This closes the cart's electrical cabinet, in halls with dust and dripping water. 25 a year.

Origin: bottom centre of the cabinet's front, which is 610 wide and 800 high. A sealing rim stands 13 mm proud of it, 279 mm to either side and from 25 to 775 up. A foam strip, 15 wide and 7 thick, will be glued inside the door to meet the rim, and wants about 2 mm of squeeze. Two studs, 12 mm thick and tapped M6 inside, end 18 mm proud, 290 to the left, at heights 150 and 650; they fasten the door and stop it. Lift-off hinges are welded to the right edge at heights 130 and 670.

The door carries a touch screen, cut-out 240 x 180, centred 520 up, and two 22 mm controls 170 to either side, 230 up. Someone will lean on that screen.

The studs set the depth on the left: the door's inner face rests on them 18 mm out, 5 mm from the rim, so the 7 mm foam is squeezed by 2 mm however hard the screws are turned. On the right the hinges set it, so they are welded on with the door held 18 mm out there too.

I cut the blank from 2 mm DC01 by laser and bend all four edges back. DC01 bends cleanly at a 2 mm inside radius and takes weld and paint. The tray is 610 x 800 mm outside, flush with the cabinet, and 18 mm deep. Its edges end 2 mm short of the cabinet's front, so they cover the rim from drips but never touch before the studs do. They also stiffen the sheet round the large screen opening, and the right one gives the hinges a face to weld to.

The screen's opening is 240 x 180 mm, the controls have 22.5 mm holes, and two 6.6 mm holes meet the studs. All are cut with the blank, as the nearest stays 7.7 mm from a bend.

The model, in CadQuery:

```python
"""Cabinet door. Its outer face is x = 0, 20 mm ahead of the cabinet's front; x points out of the cabinet, y to the right, z up."""

import cadquery as cq

SIDES = (-1, 1)
CLEAR = {3: 3.4, 4: 4.5, 5: 5.5, 6: 6.6, 8: 9, 10: 11, 12: 13.5}
SHEET = 2
CABINET_D = 268
CABINET_W = 610
CABINET_H = 800
DOOR_X = 288
DOOR_SCREWS = [(-CABINET_W / 2 + 15, z) for z in (150, 650)]
SCREEN_AT = (0, 520)
MAIN_SWITCH_AT = (170, 230)
RESET_AT = (-170, 230)


def channel(plane, origin, low, high, t, r, leg, length):
    """The sheet with a square bend and a straight leg at both ends, from low to high over the legs."""
    bend = r + t
    back = -bend - leg
    return (
        cq.Workplane(plane, origin=origin)
        .moveTo(back, low)
        .lineTo(-bend, low)
        .tangentArcPoint((0, low + bend), relative=False)
        .lineTo(0, high - bend)
        .tangentArcPoint((-bend, high), relative=False)
        .lineTo(back, high)
        .lineTo(back, high - t)
        .lineTo(-bend, high - t)
        .tangentArcPoint((-t, high - bend), relative=False)
        .lineTo(-t, low + bend)
        .tangentArcPoint((-bend, low + t), relative=False)
        .lineTo(back, low + t)
        .close()
        .extrude(length)
    )


t, y, z0, z1 = SHEET, CABINET_W / 2 - 2 * SHEET, 2 * SHEET, CABINET_H - 2 * SHEET
leg = DOOR_X - CABINET_D - 3 * t

upright = channel("XY", (0, 0, z0), -CABINET_W / 2, CABINET_W / 2, t, t, leg, z1 - z0)
across = channel("XZ", (0, y, 0), 0, CABINET_H, t, t, leg, 2 * y)

# ears widen the side legs at both ends
side_legs = (
    cq.Workplane("XY")
    .pushPoints([(-2 * t - leg / 2, side * (CABINET_W - t) / 2) for side in SIDES])
    .rect(leg, t)
    .extrude(CABINET_H)
)

door = (
    upright.union(across)
    .union(side_legs)
    .copyWorkplane(cq.Workplane("YZ"))
    .pushPoints([SCREEN_AT])
    .rect(240, 180)
    .cutBlind(-t)
    .pushPoints([MAIN_SWITCH_AT, RESET_AT])
    .circle(22.5 / 2)
    .cutBlind(-t)
    .pushPoints(DOOR_SCREWS)
    .circle(CLEAR[6] / 2)
    .cutBlind(-t)
)

result = door
```
